The crew of our lettuce harvester trim heads on a sloping tray. Design the arm that holds up one side of it.

- **Post:** the arm stands out forward from the front face of a vertical, galvanised 40 mm square steel post, and rises at 20° away from it.
- **Tray:** two cross bars, each 40 wide, rest on top of the arm. Each has an M6 thread in its underside. Measured along the arm's top from the post, the threads lie at 41 and 321 mm, on the arm's centreline. The tray must come off from below with a hex key; the screw heads are 10 mm across.
- **Load:** allow 1 kN down at the outer thread. That covers tray, lettuce and someone leaning on it.
- **Surroundings:** mud, rain and daily hosing.

We need 50 a year.

This is a short cantilever on a square post, so a 40 x 40 x 3 tube matches the post's width and welds to it all round. It is S355, sawn to 370 mm on its centreline. One end is mitred 20° to sit flat on the post, and the other runs about 42 past the outer screw.

At the post, 1 kN x 0.30 m on 4,660 mm³ gives 65 MPa. The section through the inner screw sees less moment but has lost metal, and comes to about 76 MPa, far below yield.

Each screw passes a 13 mm hole in the lower wall and clamps only the upper wall, through a 6.6 mm hole. The tube is therefore not squeezed, and the screws can be short. The arm is galvanised together with the post. Its outer end is open for the zinc bath, and a plug closes it afterwards.

The arm slopes down to the post, and the inner 13 mm hole ends 48 mm short of it. With no lower opening, water from hosing would stand about 16 mm deep against the post, and zinc could be trapped there too. A 12 mm hole in the lower wall, centred 15 mm from the post along the underside, therefore drains the arm. Its edge stays 9 mm from the post to clear the weld, so the last 3 mm of water does not run out. The stress at that hole is about 80 MPa, the highest in the arm but still far below yield.

CAD program (build123d, mm):

```python
"""Tray arm. The tray's screws pass its lower wall and clamp its upper one.

The origin is the middle of the tube's centreline; x runs down the slope to the post, and y points to the arm's underside.
"""

import math
from build123d import *

SIDES = (1, -1)  # left, right
CLEAR = {3: 3.4, 5: 5.5, 6: 6.6, 8: 9, 10: 11, 12: 13.5, 14: 15.5, 16: 17.5}  # clearance holes
VENT = 12  # drain hole
JOIST = (40, 30, 2)  # the tray's cross bars: width, height, wall
TRAY_SLOPE = 20
TRAY_ARM = 370
TRAY_DRAIN = 15  # from the post to the middle of the drain hole, along the arm's underside
TRAY_SCREW_Y = (-310, -30)  # along the slope, from where the plane of the bars' tops meets the post; along the arm's top it is 11 more


def bore(at, way, d, depth, mode=Mode.SUBTRACT):
    """A hole from a point along a direction, in the part that is being built."""
    with Locations(Plane(at, z_dir=way).location):
        Cylinder(d / 2, depth, align=(Align.CENTER, Align.CENTER, Align.MIN), mode=mode)


def box_tube(w, h, wall, length, across=(), upright=(), top=(), bottom=(), mitres=(0, 0)):
    """Hollow section along x, w wide and h high. Holes (x, d) go across it, upright through it, or through its top or bottom wall; mitres lean its ends in plan."""
    with BuildPart() as tube:
        with BuildSketch(Plane.YZ):
            RectangleRounded(w, h, 2 * wall)
            RectangleRounded(w - 2 * wall, h - 2 * wall, wall, mode=Mode.SUBTRACT)
        extrude(amount=length / 2 + w, both=True)
        for end, mitre in zip((-1, 1), mitres):
            split(bisect_by=Plane((end * length / 2, 0, 0), z_dir=(-end, end * math.tan(math.radians(mitre)), 0)))
        for x, d in across:
            bore((x, -w / 2, 0), (0, 1, 0), d, w)
        for x, d in upright:
            bore((x, 0, h / 2), (0, 0, -1), d, h)
        for s, holes in zip(SIDES, (top, bottom)):
            for x, d in holes:
                bore((x, 0, s * h / 2), (0, 0, -s), d, wall + 1)
    return tube.part


TRAY_ARM_LOW = JOIST[1] + 20
TRAY_ARM_Y = TRAY_ARM_LOW * math.tan(math.radians(TRAY_SLOPE)) - TRAY_ARM / 2

with BuildPart() as arm:
    add(box_tube(40, 40, 3, TRAY_ARM, mitres=(0, TRAY_SLOPE)))
    for y in TRAY_SCREW_Y:
        bore((y - TRAY_ARM_Y, -20, 0), (0, 1, 0), CLEAR[6], 4)
        bore((y - TRAY_ARM_Y, 20, 0), (0, -1, 0), 13, 4)
    bore((TRAY_ARM / 2 + 20 * math.tan(math.radians(TRAY_SLOPE)) - TRAY_DRAIN, 20, 0), (0, -1, 0), VENT, 4)  # drains the low end, at the post

result = arm.part
```
